Each skateboard wheel turns on two 8 mm bore bearings, clamped on a 7.94 mm axle between the truck's end face and a 1/2 inch lock nut. Both of these are wider than the bearing's inner ring, which is 12.5 mm across, and would rub on its shield. Design the part that keeps them clear, one outside each bearing. It must pass the clamping force into the inner ring only, and take little of the axle's length, since the nut has barely 1 mm of thread to spare. Riders handle it whenever they change wheels, and it sees street dust. With eight on a board, the need is 400,000 a year.

A plain flat ring is enough, and at 400,000 a year it has to come off a press at one stroke. I blank and pierce it from DC01 steel strip, tumble it to take off the burrs, which would cut fingers and keep it from lying flat on the inner ring, then blacken it. Tumbling rounds the edges to about 0.1 mm, which leaves each face flat over a width of 1.45 mm.

The outside is 11.5 mm, 0.5 mm a side smaller than the inner ring, so it can't reach the shield even when it sits off centre by its play. The 8.2 mm bore slips easily over the 7.94 mm axle.

The thickness is 0.8 mm. That holds nut and truck clear of the shields, and the two washers on each side of the board take only 1.6 mm of the axle. The ring is 1.65 mm wide, about twice the sheet's thickness, which leaves enough metal between punch and die for a clean, flat part.

The part in CadQuery (millimetres):

```python
"""Speed washer."""

import cadquery as cq

SPEED_D, SPEED_BORE, SPEED_T = 11.5, 8.2, 0.8
EDGE_R = 0.1  # left by tumbling, which takes off the burrs
outside = SPEED_D
bore = SPEED_BORE
height = SPEED_T

result = cq.Workplane("XY").circle(outside / 2).circle(bore / 2).extrude(height).edges("%CIRCLE").fillet(EDGE_R)
```
